Side guides keep parts on a narrow conveyor. Each guide hangs on round rods, and a bracket on the conveyor's side plate holds each rod so that the lane's width can be set by hand.

- Datum: the side plate's outer face, at the height of the conveyor's axles.
- The plate is 3 mm thick and has two 6.6 mm holes, one above the other, at -16 and +19 mm. Behind them a cross bar has M6 threads, 16 mm deep, for the bracket's screws.
- The rod is 12 mm in diameter and 70 mm long. It lies square to the plate, 87 mm up, and slides through the bracket.
- A star knob with an M8 × 25 stud and a lock nut clamps it. The knob is 40 mm across and must be in reach from above.
- A part may lean on the guide with 50 N along the rod.
- The rod must not be scored by sliding.
- 120 a year, used indoors.

At 120 a year a mould doesn't pay, so the bracket is milled from black acetal, in three set-ups. Acetal is slippery enough for the steel rod to slide in a plain 12.2 mm bore, without a bush.

A foot lies on the side plate, and the body leans outward to a head centred 43 mm from it. There the knob has room above the head. Its M8 thread runs down from the top and meets the rod 16 mm below. To hold 50 N at a friction of 0.15 on both sides of the rod, the stud must press with 50/(2·0.15) = 167 N, which is easy by hand.

The M6 screws sit in 13 mm wells on 10 mm of material, so short screws do. At the upper well the load gives 50·68 = 3.4 N m on about 7,700 mm³, less than 1 MPa. The 34 mm width is therefore ample.

The model, in CadQuery:

```python
"""Guide bracket. Lies on the side plate with z = 0; its head clamps a guide rod.

y points up, from the height of the axles; SIDE_SCREW_Z and ROD_Z are heights along it.
"""

import cadquery as cq

SIDE_SCREW_Z = (-16, 19)
BRACKET_W = 34
BRACKET_HEAD = 43
BRACKET_SEAT = 10
ROD_Z = 87
ROD_D = 12
CLEAR = {3: 3.4, 4: 4.5, 5: 5.5, 6: 6.6, 8: 9, 10: 11}

BRACKET_TOP, BRACKET_OUT, BRACKET_WELL_D = ROD_Z + 22, BRACKET_HEAD + 18, 13
BRACKET_WELLS = [(0, z) for z in SIDE_SCREW_Z]
KNOB_THREAD = (0, BRACKET_TOP, BRACKET_HEAD)

near = 2 * BRACKET_HEAD - BRACKET_OUT
side = [(-42, 0), (34, 0), (40, 22), (54, near), (BRACKET_TOP, near), (BRACKET_TOP, BRACKET_OUT), (44, BRACKET_OUT), (-42, 12)]

bracket = (
    cq.Workplane("YZ")
    .polyline(side)
    .close()
    .extrude(BRACKET_W / 2, both=True)
    .edges("|X")
    .filter(lambda e: 35 < e.Center().y < 60)
    .fillet(8)
)
bracket = (
    bracket.copyWorkplane(cq.Workplane("XY", origin=(0, 0, BRACKET_OUT)))
    .pushPoints(BRACKET_WELLS)
    .cboreHole(CLEAR[6], BRACKET_WELL_D, BRACKET_OUT - BRACKET_SEAT)
)
bracket = (
    bracket.copyWorkplane(cq.Workplane("XY", origin=(0, 0, BRACKET_OUT)))
    .pushPoints([(0, ROD_Z)])
    .hole(ROD_D + 0.2, BRACKET_OUT)
)
bracket = (
    bracket.copyWorkplane(cq.Workplane("ZX", origin=KNOB_THREAD))
    .pushPoints([(0, 0)])
    .hole(8, BRACKET_TOP - ROD_Z)
)

result = bracket
```
